This leg carries a rover's left middle wheel: x = 0 is the axle, with x up the leg, 30° from vertical, and z = 0 the tyre's middle plane, outward positive. The tyre is 200 mm across and 125 wide; the drive's 72 mm foot seats at z -50 and its cap at z -74, joined on a 64.5 mm circle round a 56 mm motor by two 4 mm dowels along x and four M4 screws at 45°; above, a 68 x 46 mm beam (68 along z) ends at x = 185, and its 31.75 mm tube, at z -62 and tapped M5 from the rear at x = 167, reaches down to x = 135.5, with two 5 mm dowels 28 mm either side and 13 mm forward. One is needed, for 12 N m of drive torque, 450 N from a stone, and leads of 6 and 2.5 mm with a 30 x 14 x 10 mm connector.

For a single curved leg I print PETG, on its side, so that the layers follow the curve and bending doesn't pull them apart.

The leg passes inboard of the tyre with about 15 mm of air, then swells into a 68 x 46 mm block that continues the beam above. The eye is 24 mm thick, as the drive's foot and cap require. The leg is only 46 mm wide beside it, and that is its weak place. The stone's 450 N, sideways at the tread and 128 mm below that place, bends its 46 x 24 mm section with 450 x 128 / 4416 = 13 MPa, against 35. I estimate up to 23 MPa in a drop; the brief sets no force for one, and 23 MPa stands for about 1.5 kN up the leg at the tyre's middle. So it gets thick printed skins and must be tested, with 1.5 kN unless the brief comes to ask for more.

The tube enters a 31.9 mm bore. A 1.5 mm slit and three pairs of M4 bolts close the bore on it, and one M5 screw into the tube holds if the plastic relaxes. Dowel holes keep the seam from twisting.

The leads lie in a groove 11 mm wide down the back, 7 deep over the shoulder and up to 33 near the eye, where they turn in to the cap. A channel takes their tie, and an open flat leaves room to grip the connector.

CAD program (build123d, mm):

```python
"""Middle leg left."""

import math
from functools import cache
from build123d import *

CORNER_X, MIDDLE_X = 385, 447
PRINT_PLAY = 0.3  # by which printed holes are oversize
PRINT_EDGE = 1.5  # chamfer on the flanks of forks, legs and knees
WASHERS = {4: (9, 4.3, 0.8), 5: (10, 5.3, 1), 6: (12, 6.4, 1.6)}  # ISO 7089: outside, bore, thickness
CLEAR = {3: 3.4, 4: 4.5, 5: 5.5, 6: 6.6}  # clearance holes
SLEEVE_BORE = 56.6
FORK_W, FORK_TOP, FORK_T = 72, 152, 24
FORK_REACH, FORK_OUTER_R, FORK_THROAT, FORK_INNER_R = 120, 58, 79, 24
EYE_FROM = 50
EYE_TO = 74
CAP_L = 14
EYE_PCD = 64.5
EYE_DOWEL_D, EYE_DOWEL_L, EYE_DOWEL_DEPTH = 4, 20, 8  # two in the sleeve's foot centre it on the eye and take the motor's torque
GROOVE_W, GROOVE_DEPTH, GROOVE_END = 11, 7, 50
LOOP_D, LOOP_W, LOOP_T, LOOP_AT = 15, 2.5, 1, {"corner": -38, "middle": -56}  # the tie that holds the cables in the groove, and its angle on the shoulder
CONNECTOR, CONNECTOR_PAST = (30, 14, 10), 32  # the harness's half of the motor's connector lies so many degrees past the tie
CONNECTOR_SUNK, CONNECTOR_FLAT = 2.5, (60, 24)  # on a flat that runs out at both ends, so that the motor's half is free to grip and pull
TUBE_BORE = 31.9
BEAM_W = 68
BEAM_T = 46
SLIT = 1.5
BOLT_ROW, NUT_SINK_D, NUT_SINK = 21.5, 12.5, 8.5
LEG_BOLTS = [140 + 18 * k for k in range(6)]  # from the middle axle
LEG_SEAM = 185
LEG_CORE = (135, 236)
DOWEL_D, DOWEL_L, DOWELS = 5, 24, [(-28, 13), (28, 13)]  # across each seam of the bogie
LEG_SCREWS = (167, 203)
CORE_SCREW_L = 45
BASE = (Align.CENTER, Align.CENTER, Align.MIN)
HUNG = (Align.CENTER, Align.CENTER, Align.MAX)


def polar(r, angle):
    return r * math.cos(math.radians(angle)), r * math.sin(math.radians(angle))


def slit_clamp(floor, mouth, bolts, width, cross_screw=None):
    """What a printed socket loses to clamp a tube along +x: bore, slit in z = 0, bolt holes, and from the -z face the nuts' counterbores and a cross screw's blind hole."""
    rows = [(x, y) for x in bolts for y in (-BOLT_ROW, BOLT_ROW)]
    with BuildPart() as cut:
        with Locations(Location(((floor + mouth) / 2, 0, 0), (0, 90, 0))):
            Cylinder(TUBE_BORE / 2, abs(mouth - floor))
        with Locations(((floor + mouth) / 2, 0, 0)):
            Box(abs(mouth - floor), width, SLIT)
        with Locations(*rows):
            Cylinder(CLEAR[4] / 2, BEAM_T + 2)
            with Locations((0, 0, NUT_SINK - BEAM_T / 2)):
                Cylinder(NUT_SINK_D / 2, BEAM_T, align=HUNG)
        if cross_screw:
            with Locations((cross_screw, 0, -BEAM_T / 2 - WASHERS[5][2])):
                Cylinder((5 + PRINT_PLAY) / 2, CORE_SCREW_L + 0.6, align=BASE)
    return cut.part


def dowel_holes(seam):
    """For the two dowels that clock a seam across x."""
    with BuildPart() as both:
        with BuildSketch(Plane.YZ.offset(seam)):
            with Locations(*DOWELS):
                Circle((DOWEL_D + PRINT_PLAY) / 2)
        extrude(amount=DOWEL_L / 2 + PRINT_PLAY, both=True)
    return both.part


FORK_BEND = (FORK_TOP - FORK_OUTER_R, FORK_OUTER_R - FORK_REACH)  # the centre of the fork's shoulder, as x and z


def fork_side(start):
    """The leg's curve round the tyre's inner edge, from z = start down past the axle."""
    under, throat, foot = FORK_TOP - FORK_T, FORK_TOP - FORK_T - FORK_INNER_R, (24, -EYE_TO - 12)
    with BuildSketch(Plane.XZ) as sketch:
        with BuildLine():
            Polyline((under, FORK_INNER_R - FORK_THROAT), (under, start), (FORK_TOP, start), (FORK_TOP, FORK_BEND[1]))
            TangentArc((FORK_TOP, FORK_BEND[1]), (FORK_BEND[0], -FORK_REACH), tangent=(0, -1))
            TangentArc((FORK_BEND[0], -FORK_REACH), foot, tangent=(-1, 0))
            Polyline(foot, (-FORK_W / 2, foot[1]), (-FORK_W / 2, -EYE_FROM), (30, -EYE_FROM))
            TangentArc((throat, -FORK_THROAT), (30, -EYE_FROM), tangent=(-1, 0))
            TangentArc((under, FORK_INNER_R - FORK_THROAT), (throat, -FORK_THROAT), tangent=(0, -1))
        make_face()
    return sketch.sketch


def loop_place(angle):
    """The middle of a fork's cable tie: +z runs along the groove, +x points out of it."""
    (x, z), (u, w) = polar(FORK_OUTER_R - LOOP_D / 2 + 1, angle), polar(1, angle)
    return Plane((FORK_BEND[0] + x, 0, FORK_BEND[1] + z), x_dir=(u, 0, w), z_dir=(w, 0, -u)).location * Pos(0, 0, -LOOP_W / 2)


def connector_seat(kind):
    """The seat of a fork's connector, under the middle of the harness's half: +x runs down the groove, +z points out of it."""
    angle = LOOP_AT[kind] - CONNECTOR_PAST
    (x, z), (u, w) = polar(FORK_OUTER_R - CONNECTOR_SUNK, angle), polar(1, angle)
    return Plane((FORK_BEND[0] + x, 0, FORK_BEND[1] + z), x_dir=(w, 0, -u), z_dir=(u, 0, w)).location


def tie_channel(angle):
    return loop_place(angle) * Pos(0, 0, -0.5) * tube(LOOP_D + 2 * LOOP_T + 2, LOOP_D - 0.2, LOOP_W + 1)


def eye_cuts(kind, start):
    """The eye that takes the motor, its dowels and its cap, the cable groove down the back from z = start, the channel for the tie and the connector's seat."""
    top, back, dive = (FORK_TOP - GROOVE_DEPTH, FORK_BEND[1]), (FORK_BEND[0], GROOVE_DEPTH - FORK_REACH), (GROOVE_END, -EYE_TO - 1)
    with BuildSketch(Plane.XZ) as groove:
        with BuildLine():
            TangentArc(top, back, tangent=(0, -1))
            TangentArc(back, dive, tangent=(-1, 0))
            Polyline(dive, (0, dive[1]), (0, -2 * FORK_REACH), (2 * FORK_TOP, -2 * FORK_REACH), (2 * FORK_TOP, 0), (top[0], 0), top)
        make_face()
        with Locations((FORK_BEND[0], start)):
            Rectangle(2 * FORK_TOP, FORK_REACH, align=(Align.MIN, Align.MIN), mode=Mode.SUBTRACT)
    with BuildPart() as cuts:
        extrude(groove.sketch, GROOVE_W / 2, both=True)
        with Locations(connector_seat(kind)):
            Box(CONNECTOR[0] / 2, CONNECTOR[1], 2 * GROOVE_DEPTH, align=HUNG, mode=Mode.SUBTRACT)  # a land across the groove for the pad
            Box(*CONNECTOR_FLAT, CONNECTOR[2], align=BASE)
        add(tie_channel(LOOP_AT[kind]))
        with Locations((0, 0, -EYE_TO)):
            Cylinder(FORK_W / 2 + 0.4, 3 * CAP_L, align=HUNG)
            Cylinder(SLEEVE_BORE / 2, EYE_TO, align=BASE)
            with PolarLocations(EYE_PCD / 2, 4, 45):
                Cylinder(CLEAR[4] / 2, EYE_TO, align=BASE)
        with Locations((0, 0, -EYE_FROM)):
            Cylinder(FORK_W / 2 + 0.4, 10, align=BASE)
            with PolarLocations(EYE_PCD / 2, 2):
                Cylinder((EYE_DOWEL_D + PRINT_PLAY) / 2, EYE_DOWEL_L - EYE_DOWEL_DEPTH + 0.5, align=HUNG)
    return cuts.part


def round_end(plane, length):
    """A strip of the fork's width along +x of the plane, with a round end about its origin."""
    with BuildSketch(plane) as sketch:
        with BuildLine():
            Polyline((0, FORK_W / 2), (length, FORK_W / 2), (length, -FORK_W / 2), (0, -FORK_W / 2))
            ThreePointArc((0, FORK_W / 2), (-FORK_W / 2, 0), (0, -FORK_W / 2))
        make_face()
    return sketch.sketch


LEG_BEAM = Location((0, 0, CORNER_X - MIDDLE_X), (-90, 0, 0))  # in the left leg: the beam's axis, +z toward its front face


@cache
def make_middle_leg_left():
    with BuildPart() as leg:
        extrude(fork_side(CORNER_X - MIDDLE_X + BEAM_W / 2), BEAM_T / 2, both=True)
        with Locations(LEG_BEAM * Pos(FORK_TOP - FORK_T, 0, 0) * Pos(10, 0, 0)):
            Box(LEG_SEAM - FORK_TOP + FORK_T - 10, BEAM_W, BEAM_T, align=(Align.MIN, Align.CENTER, Align.CENTER))
        fillet([e for e in leg.edges().filter_by(Axis.Y) if abs(e.center().Z - CORNER_X + MIDDLE_X + BEAM_W / 2) < 0.01 and e.center().X < LEG_SEAM - 1], 20)
        chamfer([e for e in leg.edges().filter_by(Plane.XZ) if 25 < e.center().X < LEG_SEAM - 1], PRINT_EDGE)
        extrude(round_end(Plane.XY, 2 * LEG_SEAM), 2 * FORK_REACH, both=True, mode=Mode.INTERSECT)
        with Locations((0, 0, -EYE_TO)):
            Cylinder(FORK_W / 2 + 0.2, EYE_TO - EYE_FROM, align=BASE)
        add(eye_cuts("middle", CORNER_X - MIDDLE_X - BEAM_W / 2 - 0.5), mode=Mode.SUBTRACT)
        with Locations(LEG_BEAM):
            add(slit_clamp(LEG_CORE[0], LEG_SEAM, LEG_BOLTS[:3], 2 * BEAM_W, LEG_SCREWS[0]), mode=Mode.SUBTRACT)
            add(dowel_holes(LEG_SEAM), mode=Mode.SUBTRACT)
    return leg.part


def tube(d, bore, length):
    with BuildPart() as part:
        with BuildSketch():
            Circle(d / 2)
            Circle(bore / 2, mode=Mode.SUBTRACT)
        extrude(amount=length)
    return part.part


result = make_middle_leg_left()
```
